From the middle of a rover's front axle, drive has to reach a wheel that steers 43° each way. Design the shaft between.

Inner end: a steel socket, 4.0 mm square and 6 mm deep, with a mouth countersunk to 6 mm, 17 mm from the axle's middle. Outer end: the steering axis, 84 mm from the middle. There a cup of 8.1 mm bore, its mouth 2.5 mm inboard and flared to 10.5, its coned floor ending 4.8 mm outboard, has a 2 mm pin across its centre, and on the pin a loose barrel, 3.96 in diameter and 6.6 long. The shaft passes through a 9.5 mm bore and goes in from the wheel's side, so its inner end finds the socket unseen. The axle is nylon, and its steering pivots have 0.15 mm of play each way.

Torque reaches 1.85 N m when the wheel wedges. Ten a year.

43° of swing at 1.85 N m is the hard part. A 7.9 mm ball fits the cup and is cross-drilled 4 mm for the barrel. A 2.1 mm slot through the ball clears the pin, and its floor slopes at 46° so that the pin can swing that far.

The neck behind the ball must pass the cup's mouth at full steer, which holds it to 3.8 mm. It then sees 16 x 1,850 / (π x 3.8³) = 172 MPa of shear. At full steer the joint also bends it with up to 1,850 x tan 43° = 1,725 N mm, or 320 MPa, which makes 437 MPa together, so I use 42CrMo4, hardened and tempered to yield at 900 MPa or more. That also protects the barrel's seat.

Beyond the neck the shaft stays at 8 mm, the size of the bright bar it is turned from, and clears the axle's bore by 0.75 mm all round.

The inner end is milled to a 3.95 mm square, 6 mm long, at 144 MPa. Its tip is coned to 3.4 mm to find the countersink. At 72.3 mm from ball centre to tip, it stops 0.7 mm short of the socket's floor, and its 8 mm shoulder as far short of the socket's mouth. The steering pivots' play takes 0.15 mm, and a nylon axle can be 0.3 mm out over this length, which makes 0.45 mm together: with gaps of only 0.2 mm, the shaft could jam between socket and pin. 5.3 mm of the square still lies in the socket.

CAD program (CadQuery, mm):

```python
"""Front half shaft. The origin is the ball's centre, on the steering axis, and +z points to the socket in the axle's middle."""

import cadquery as cq
from math import cos, pi, radians, tan

SPOOL_BEARING = (10, 15, 4)
BALL_D, NECK_D, NECK_END, JOINT_BAR = 7.9, 3.8, 9, 8
BARREL_SEAT = 4
FORK_W, FORK_SWING = 2.1, 46  # the neck meets the cup at 45.5 degrees
SQUARE = 3.95
SQUARE_L = 6
SQUARE_TIP = 3.4
KINGPIN_X = 84
SPOOL_SEAT = 13
SPOOL_HALF = SPOOL_SEAT + SPOOL_BEARING[2]
SOCKET_GAP = 0.7  # at the socket's floor and at its mouth: the pivots' play and the nylon axle can take 0.45
SHAFT_FROM = SPOOL_HALF + SOCKET_GAP - SQUARE_L
FRONT_SHAFT_L = KINGPIN_X - SHAFT_FROM


def fork_roof(reach):
    """The floor of the ball's slot (x, z): a roof that lets the pin swing."""
    apex = FORK_W / 2 / cos(radians(FORK_SWING))
    return [(-reach, apex + reach * tan(radians(FORK_SWING))), (0, apex), (reach, apex + reach * tan(radians(FORK_SWING)))]


def ball_shaft(length, across, tip):
    r, neck, bar = BALL_D / 2, NECK_D / 2, across / 2
    slope = r * cos(pi / 4)
    shaft = (
        cq.Workplane("XZ")
        .moveTo(0, -r)
        .threePointArc((r, 0), (slope, slope))
        .lineTo(neck, 2 * slope - neck)
        .lineTo(neck, NECK_END)
        .lineTo(bar, NECK_END + bar - neck)
        .lineTo(bar, length - bar + tip / 2)
        .lineTo(tip / 2, length)
        .lineTo(0, length)
        .close()
        .revolve(360, (0, 0, 0), (0, 1, 0))
    )
    cross_hole = cq.Workplane("XZ").circle(BARREL_SEAT / 2).extrude(12, both=True)
    slot = (
        cq.Workplane("XZ")
        .polyline([*fork_roof(r + 1), (r + 1, -r - 1), (-r - 1, -r - 1)])
        .close()
        .extrude(FORK_W / 2, both=True)
    )
    return shaft.cut(cross_hole).cut(slot)


def square_end(start, end):
    return (
        cq.Workplane("XY", origin=(0, 0, start))
        .rect(2 * JOINT_BAR, 2 * JOINT_BAR)
        .rect(SQUARE, SQUARE)
        .extrude(end - start)
    )


result = ball_shaft(FRONT_SHAFT_L, JOINT_BAR, SQUARE_TIP).cut(
    square_end(FRONT_SHAFT_L - SQUARE_L, FRONT_SHAFT_L)
)
```
